Design the foot that joins a robot arm to its pedestal beside a massage table. The arm must come off and return to the same position without new calibration.

Heights are from the pedestal's top, a flat ring 176 mm outside and 128 inside. It has four M8 threads on a 150 mm circle, at 45° to the table's axes. Two 8 mm locating pins stand on the same circle, at 180° and 270°, and rise about 8 mm. One is round; the other locates in one direction only.

On top, the arm's first joint enters with a spigot, 83.95 mm across and 12 mm long. It is held by eight M4 countersunk screws, set radially 6 mm below your upper face. A rubber band, 1.5 mm thick and 11.2 mm wide, is then glued round your part to cover them. The joint's housing above is 115 mm across. The arm's cable comes up through the middle.

The arm can twist and tilt the foot with 150 N m each. Oil and daily wiping. 200 a year.

Flange and socket share one axis, so the base is turned from thick 6061 tube, then drilled and painted. Socket, pin holes, underside and screw seats are masked: the spigot has only 0.05 mm of play and the pins about 0.02, less than a coat of paint takes up. A casting would save little at 200 a year and would need the same machining.

The flange matches the pedestal's 176 mm and is 14 mm thick. The M8 heads sink 8.5 mm into it, which keeps them out of the cloth's way and leaves 5.5 mm under each head. A 150 N m tilt loads the two bolts on one side with about 150 / 0.106 / 2 = 0.7 kN each. Two reamed holes of 8.02 mm slip over the pins and bring the arm back to its place. They run right through the flange and would catch oil above the pins, as the 14 mm counterbores would round the heads. So 8 mm plugs, 5 mm long, close the pin holes, and push-in caps cover the screws.

The tower is 112 mm across, so that the band comes flush with the housing, and 43 mm high overall. Its socket is bored 84 mm, and the radial screws sit in deep wells, with their cones close to the spigot. Twist puts 446 N on each, and tilt up to 2 x 150 / (8 x 0.042) = 893 N, together about 1.0 kN. An M4 screw of class 10.9 shears at about 5 kN. The screws lie 23 mm above the flange, so a key reaches them.

Below the socket, a lip 5 mm thick and bored 78 mm stops the spigot. Under the lip, the bore widens to 98 mm for the cable. An 8 mm fillet joins tower and flange.

The part in build123d (millimetres):

```python
"""Arm base."""

import math
from collections import namedtuple
from types import SimpleNamespace
from build123d import *

UP, DOWN, HEAD, FOOT, FAR, NEAR = (Vector(v) for v in ((0, 0, 1), (0, 0, -1), (1, 0, 0), (-1, 0, 0), (0, 1, 0), (0, -1, 0)))
CLEARANCE = {2: 2.4, 3: 3.4, 4: 4.5, 5: 5.5, 6: 6.6, 8: 9}
CAP_HEAD = {2: (3.8, 1.5), 3: (5.5, 2.5), 4: (7, 3), 5: (8.5, 4), 6: (10, 5), 8: (13, 6)}  # ISO 4762: head, key
SUNK = 0.25  # countersunk heads lie this far under the face
LEAD_IN = 0.4
PIN_GRIP = 0.02
PEDESTAL_D = 176
BASE_PCD, BASE_T, BASE_H, DOWEL_ANGLES = 150, 14, 43, (180, 270)
DOWEL_D = 8
SHIM_T = 0.2
HALL_BOARD = 2.5
RELIEF_W = 1.3
DRAW_COLLAR = 5
DRAW_GAP = 0.3
BOARD_T = 1.6
LONG_POST = 25
SHORT_POST = 10
SEAT_T = 4


def joint_sizes(**given):
    """A joint's sizes. z runs from the axis of the side port toward the output, x out of the port."""
    j = SimpleNamespace(**given)
    j.nose = j.seam - 1.3
    j.throat = j.spigot - 6
    j.clamp_top = j.seam - 2 - j.m
    j.roller_top = j.clamp_top - j.m
    j.roller_low = j.roller_top - j.roller_w
    j.cup_face = j.roller_low - j.m
    j.spline_top = j.cup_face - j.cup_depth
    j.bulkhead = j.spline_top - j.spline_w
    j.front_top = j.bulkhead - j.seal_w - 1
    j.rotor_top = j.front_top - j.ball_w - 2.5
    j.stack_top = j.rotor_top - 2
    j.rotor_low = j.stack_top - j.stack - 2
    j.rear_top = j.rotor_low - 1.5
    j.case_end = j.stack_top - j.stack - j.coil - HALL_BOARD - 2.3
    j.brake_top = j.case_end - SEAT_T
    j.brake_low = j.brake_top - j.brake_l
    j.shaft_end = j.brake_low - 5
    j.tube_end = j.shaft_end - 5
    j.board_top = j.brake_top - LONG_POST
    j.post_end = j.board_top - BOARD_T - SHORT_POST
    j.hub_d = j.ball_d - 1
    j.nose_d = j.ball_d - 3
    j.hub_face = j.cup_face + SHIM_T
    j.journal_end = j.roller_low + (DRAW_COLLAR + DRAW_GAP if j.bolted else 0.2 + RELIEF_W)
    j.well_floor = j.roller_low + 12
    j.spring_seat = j.rear_top - j.ball_w - j.spring_h
    j.shaft_nose = j.spline_top + 3.4
    j.groove_w = j.clip_t + 0.1
    j.peg_x = 3 * j.harness + 8.3
    return j


LARGE = joint_sizes(
    name="Large", d=115, seam=69, port=86, port_d=112, cap_d=121, cap_rim=-46, back=-82, cap_edge=8, trim_d=98, post_pcd=77, clock=-60,
    # the inside of the joint
    wall=4.5, tail=-59, tail_bore=108, room_d=102, room_z=0, spigot=84, socket=12, pocket=66, well=58, m=4, screws=8, radial_l=10,
    case_d=92, flange_d=110, clamp_pcd=101, ledge_top=43, ledge_low=31, clamp_l=30, motor_case_d=84,
    roller_d=60, roller_od=90, roller_w=13, roller_pitch=74.2, neck=70, lip_od=80, hub_m=41, bolted=True, roller_grams=(173, 127),
    gear=25, spline_d=85, spline_w=10, spline_pcd=75, spline_l=16, cup_d=63.5, cup_depth=22, boss_d=40, boss_t=5, boss_bore=20, boss_pcd=30, boss_l=16,
    spline_screws=12, gear_grams=(210, 84, 110), rated=67, peak=150, groove_d=21, clip_t=1.2, clip_b=2.8, clip_lug=4.2, clip_grams=1.5, shim_grams=1.3,
    ball="6805", ball_d=25, ball_od=37, ball_w=7, ball_split=28.8, seal_od=32, seal_w=4, tube_d=18, tube_bore=15,
    spring_bore=31, spring_t=0.4, spring_h=1.7, spring_free=3.8, spring_n=60, spring_grams=0.9,
    stator_d=70, stack=18, coil=5, rim=2, gap_d=51, rotor_bore=40, motor_nm=1.25, rpm=2400, amps=8, motor_grams=(161, 113, 112),
    brake_d=56, brake_l=14, brake_pcd=50, brake_m=3, brake_screw=20, brake_nm=1.5, brake_grams=(170, 25),
    lead_r=31, lead_hole=6, ring_d=38, board_d=98, board_hole=20, plug_r=41, plug_angle=30, harness=5, bus_pins=3, bus_amps=25, bridge_caps=(-14, 14), peg_y=(-3.85, 3.85), link_at=(0, -40))
Drilling = namedtuple("Drilling", "at along d depth thread thread_depth pitch sink ream counter", defaults=(0, 0, 0, 0, 0, None))


def polar(r, angle, z=0):
    return Vector(r * math.cos(math.radians(angle)), r * math.sin(math.radians(angle)), z)


def circle_of(pcd, count, z=0, start=0):
    return [polar(pcd / 2, start + 360 * k / count, z) for k in range(count)]


def cleared(points, along, m, depth, sunk=False, counter=0):
    """Clearance holes: plain, countersunk for ISO 10642, or counterbored so deep for ISO 4762."""
    return [Drilling(Vector(p), Vector(along), CLEARANCE[m], depth, sink=sunk and 2.24 * m + 2 * SUNK, counter=counter and (CAP_HEAD[m][0] + 1, counter)) for p in points]


def well_d(m):
    return round(2.24 * m + 2 * SUNK, 1)


def drilled(points, along, d, depth, ream=False):
    return [Drilling(Vector(p), Vector(along), d, depth, ream=ream) for p in points]


def drill(holes):
    """Cuts the holes, with their drill points, from the part being built."""
    cutters = []
    for h in holes:
        r = h.d / 2
        mouth = [(r, -0.5)]
        if h.thread:
            entry = [(h.sink / 2 + 0.5, -0.5), (h.thread / 2, (h.sink - h.thread) / 2)] if h.sink else [(h.thread / 2, -0.5)]
            mouth = [*entry, (h.thread / 2, h.thread_depth), (r, h.thread_depth)]
        elif h.counter:
            mouth = [(h.counter[0] / 2, -0.5), (h.counter[0] / 2, h.counter[1]), (r, h.counter[1] + (h.sink and h.sink / 2 - r))]
        elif h.sink:
            mouth = [(h.sink / 2 + 0.5, -0.5), (r, h.sink / 2 - r)]
        rim = Wire.make_polygon([(x, 0, z) for x, z in [(0, -0.5), *mouth, (r, h.depth), (0, h.depth + 0.6 * r)]])
        cutters.append(Plane(h.at, z_dir=h.along) * Solid.revolve(Face(rim), 360, Axis.Z))
    add(cutters, mode=Mode.SUBTRACT)


def stepped(start, outside, inside=(), edge=LEAD_IN):
    """Half section of a turned piece from z = start upward; outside and inside are steps (diameter, up to z). Outer corners get a lead-in."""
    def side(steps):
        lows = [start] + [z for _, z in steps]
        return [Vector(d / 2, z) for (d, high), low in zip(steps, lows) for z in (low, high)]
    ring = side(outside) + side(inside or [(0, outside[-1][1])])[::-1]
    points = []
    for a, b, c in zip(ring[-1:] + ring[:-1], ring, ring[1:] + ring[:1]):
        cut = edge if min((a - b).length, (c - b).length) > 2.2 * edge else 0
        points += [b + (a - b).normalized() * cut, b + (c - b).normalized() * cut] if cut and b.X and (b - a).cross(c - b).Z > 0 else [b]
    with BuildSketch(Plane.XZ) as section:
        Polygon(*[(p.X, p.Y) for p in points], align=None)
    return section.sketch


def radial(j):
    """The outward directions of the screws round a socket."""
    return circle_of(2, j.screws, start=180 / j.screws)


def socket_holes(j, mouth=Plane.XY):
    """Countersunk screws at the foot of wells: their cones seat next to the spigot, so they carry the joint in shear and without play."""
    wall, middle = (j.port_d - j.spigot) / 2, mouth.origin + mouth.z_dir * (j.socket / 2)
    ways = [mouth.x_dir * w.X + mouth.y_dir * w.Y for w in radial(j)]
    return [Drilling(middle + w * (j.port_d / 2), -w, CLEARANCE[j.m], wall + 1, sink=well_d(j.m), counter=(well_d(j.m), wall - j.m - SUNK)) for w in ways]


BASE_MOUTH = Plane((0, 0, BASE_H), x_dir=HEAD, z_dir=DOWN)


def arm_base_holes():
    return (cleared(circle_of(BASE_PCD, 4, BASE_T, 45), DOWN, 8, BASE_T + 0.5, counter=8.5)
            + drilled([polar(BASE_PCD / 2, a, BASE_T) for a in DOWEL_ANGLES], DOWN, DOWEL_D + PIN_GRIP, BASE_T + 2, ream=True) + socket_holes(LARGE, BASE_MOUTH))


j = LARGE
with BuildPart() as base:
    revolve(stepped(0, [(PEDESTAL_D, BASE_T), (j.port_d, BASE_H)], [(j.room_d - 4, BASE_H - j.socket - 5), (j.throat, BASE_H - j.socket), (j.spigot, BASE_H)], edge=0.5))
    fillet(base.edges().filter_by(GeomType.CIRCLE).sort_by_distance((j.port_d / 2, 0, BASE_T))[0], 8)
    drill(arm_base_holes())

result = base.part
```
